- Steadies the outer side of a crank pin on a toy boxer's left arm. The pin's inner end is pressed into the arm, and a ram pushes on its middle.
- Datum: the pin's axis and the arm's flat outer face.
- Pin: 3.07 mm diameter. Its 5.4 mm collar must seat 2.2 mm out from the face.
- The arm offers one hexagonal socket in that face, 2.4 mm across the flats and 3 mm deep, 10 mm forward of the pin and 3.5 mm below it.
- Up to about 10 N reaches this piece from the pin. The ram's line lies 2° off the line from pin to socket at the start of a punch, and 51° off it at the end.
- It goes on before the pin, by hand.
- 60,000 a year.

The piece is a short link from the pin to the only socket the arm offers, 10.6 mm away. It is 2.2 mm thick, so that the pin's collar seats on it.

The hole is 3.17 mm, which lets the pin slide through on its way into the arm. The end round it is 6.4 mm wide and leaves 1.6 mm of wall; the other end is 5 mm wide. A moulded peg, 2.47 mm in diameter, is tight in the hexagon.

With one peg, the link holds the pin along its own length but can turn under a cross load. That suits the start of the punch, when the thrust runs along it. By the end the pin's own seat carries the cross part. A second peg would cure this, but there is no socket for it. In ABS, 10 N over the eye's two chamfered walls of 1.6 × 2.2 mm is about 1.5 MPa. The peg works harder: the same 10 N at half the link's thickness, 1.1 mm from the face, bends it to about 7.4 MPa, still far below the 40 MPa or so at which ABS yields. The peg points along the pull, so the mould is plain.

The model, in build123d:

```python
"""Left crank cheek."""

import math
from functools import cache
from build123d import *

DRAFT = 1
LAND = 2.9  # longest straight wall without draft
TIGHT = 0.07  # on the diameter of a pressed peg
LEAD = 0.3  # lead-in chamfer
PEG = 2.4
PIN = 3
SIDE = Plane.YZ
X = Vector(1, 0, 0)
SLOPE = math.tan(math.radians(DRAFT))


def polar(centre, radius, angle):
    return centre[0] + radius * math.cos(math.radians(angle)), centre[1] + radius * math.sin(math.radians(angle))


def bearing(a, b):
    return math.degrees(math.atan2(b[1] - a[1], b[0] - a[0]))


def link(a, b, width, far_width=None):
    """A sketch with round ends about a and b."""
    near, far, way = width / 2, (far_width or width) / 2, bearing(a, b)
    turn = 90 - math.degrees(math.asin((near - far) / math.dist(a, b)))
    ends = [polar(a, near, way + turn), polar(a, near, way + 180), polar(a, near, way - turn), polar(b, far, way - turn), polar(b, far, way), polar(b, far, way + turn)]
    return Face(Wire([Edge.make_three_point_arc(*ends[:3]), Edge.make_line(*ends[2:4]), Edge.make_three_point_arc(*ends[3:]), Edge.make_line(ends[5], ends[0])]))


def tapered(sketch, start, end, draft=DRAFT, edge=0, blend=0):
    """An extrusion that narrows from start to end, where its rim is chamfered by edge or rounded by blend."""
    solid = Solid.extrude(Pos(0, 0, start) * sketch, (0, 0, end - start))
    walls = [f for f in solid.faces() if abs(f.normal_at().Z) < 0.5]
    solid = solid.draft(walls, Plane((0, 0, start), z_dir=(0, 0, end - start)), draft)
    rim = solid.faces().sort_by(Axis.Z)[-1 if end > start else 0].edges()
    return solid.chamfer(edge, None, rim) if edge else solid.fillet(blend, rim) if blend else solid


def pad(plane, sketch, low, high, edge=0, blend=0):
    """A drafted extrusion from low to high, widest where it is nearest to the parting plane."""
    waist = min(max(low, 0), high)
    halves = [tapered(sketch, waist, end, edge=edge, blend=blend) for end in (low, high) if end != waist]
    return plane.location * (halves[0].fuse(halves[1]) if halves[1:] else halves[0])


def turned(at, way, *profile):
    """A revolve about the line from at along way; the profile lists (distance along it, diameter)."""
    points = [(0, 0, profile[0][0]), *[(d / 2, 0, t) for t, d in profile if d], (0, 0, profile[-1][0])]
    return Plane(at, z_dir=way).location * Solid.revolve(Face(Wire.make_polygon(points)), 360, Axis.Z)


def hole(plane, at, d, low, high):
    """A through hole: a straight land next to the parting plane, drafted beyond it, and a lead-in at each mouth that stands off that plane."""
    waist = min(max(low, 0), high)

    def mouth(end, way):
        beyond = way * (end - waist) - LEAD - LAND
        wide = d + 3 * SLOPE * max(beyond, 0)
        return [(waist + way * LAND, d)] * (beyond > 0.05) + [(end - way * LEAD, wide), (end, wide + 2 * LEAD)] if end != waist else [(end, d)]

    return turned(plane.from_local_coords(at), plane.z_dir, *mouth(low, -1)[::-1], *mouth(high, 1))


def peg(at, way, d=PEG, length=LAND - 0.1):
    return turned(at, way, (-0.6, d + TIGHT), (length - LEAD, d + TIGHT), (length, d + TIGHT - 2 * LEAD))


def cut(*tools):
    add(list(tools), mode=Mode.SUBTRACT)


CRANK = (9, -8)
CRANK_STAY = (-1, -11.5)


@cache
def make_crank_cheek_left():
    """The crank's outer cheek: it backs up the crank pin from the upper arm's web.

    The origin is on the arm's flat outer face, at the axis that the arm swings on; the pin's axis is at CRANK, given as (y, z). Forward is -y, and outward is +x.
    """
    with BuildPart() as cheek:
        add(pad(SIDE, link(CRANK_STAY, CRANK, 5, 6.4), 0, 2.2, edge=0.5))
        add(peg((0, *CRANK_STAY), -X))
        cut(hole(SIDE, CRANK, PIN + TIGHT + 0.1, 0, 2.2))
    return cheek.part


result = make_crank_cheek_left()
```
